- Joins the muffler's inlet pipe to a small engine's cylinder head.
- Datum: the port's centre on the head's face.
- Head: port 20 across; M6 studs 20 to each side, standing 15 out of the face.
- Gasket: copper, 0.91 thick, 30 across at the port and 13 round each stud.
- Nuts: 6 high, with a 14.2 flange.
- Pipe: steel, 22.225 outside, 1.2 wall, square to the face; its end stops 1 short of the flange's gasket side.
- A bracket carries most of the muffler's weight; the joint must stay gas-tight while the engine shakes.
- Pipe about 500 °C.
- One to an engine, 30,000 a year.

Pipe and flange must become one gas-tight piece at 500 °C, so they are welded, and mild steel suits that. The weld runs all round the pipe's end, in the 1 mm recess on the gasket side, and is ground flush so that the gasket lies flat. On the other side the nuts' flanges come within 1.8 mm of the pipe, and a 3 mm fillet there would keep them from seating. The flange is blanked from 4.76 mm plate, thick enough to resist dishing from the weld and the nuts. With gasket and nut the stack is 11.7 mm, so the 15 mm studs still show thread.

The outline is an oval, 57 mm long and 34 mm across the middle. Its 17 mm ears carry the whole 14.2 mm nut flange. The gasket reaches under the ears, so each nut presses on a solid stack and does not bend an overhanging end.

The pipe's hole is 22.3 mm, close enough to centre the pipe for welding. Its play of 0.075 mm, over the 3.8 mm that the pipe enters, still lets the pipe lean by about 1°, so the welding jig must hold it square. The stud holes are 6.6 mm. Between them and the pipe's hole 5.5 mm of metal remains, more than the plate's thickness, so the holes can be pierced cleanly. Piercing comes before blanking, in three stations.

CAD program (CadQuery, mm):

```python
"""Exhaust flange. The origin is the port's centre on the flange's gasket side, 0.91 off the head's face; z points away from the head."""

import math
import cadquery as cq


def polar(r, angle, at=(0, 0)):
    return at[0] + r * math.cos(math.radians(angle)), at[1] + r * math.sin(math.radians(angle))


CLEAR = {3: 3.4, 3.5: 3.9, 4: 4.5, 4.2: 4.6, 5: 5.5, 6: 6.6, 8: 9}  # clearance hole for each screw
STUD_PITCH = 40
PIPE_HOLE = 22.3
FLANGE_T = 4.76


def port_flange(thick, d=30, ear=13):
    """An oval plate for two studs: d across the middle, ear across each end."""
    spread = math.degrees(math.acos((d - ear) / STUD_PITCH))
    right, left = (STUD_PITCH / 2, 0), (-STUD_PITCH / 2, 0)
    return (
        cq.Workplane("XY")
        .moveTo(*polar(ear / 2, -spread, right))
        .threePointArc(polar(ear / 2, 0, right), polar(ear / 2, spread, right))
        .lineTo(*polar(d / 2, spread))
        .threePointArc(polar(d / 2, 90), polar(d / 2, 180 - spread))
        .lineTo(*polar(ear / 2, 180 - spread, left))
        .threePointArc(polar(ear / 2, 180, left), polar(ear / 2, 180 + spread, left))
        .lineTo(*polar(d / 2, 180 + spread))
        .threePointArc(polar(d / 2, 270), polar(d / 2, 360 - spread))
        .close()
        .extrude(thick)
    )


def flange_plate(bore, thick, *sizes):
    return (
        port_flange(thick, *sizes)
        .faces(">Z")
        .workplane(origin=(0, 0, thick))
        .hole(bore)
        .pushPoints([(STUD_PITCH / 2, 0), (-STUD_PITCH / 2, 0)])
        .hole(CLEAR[6])
    )


result = flange_plate(PIPE_HOLE, FLANGE_T, 34, 17)
```
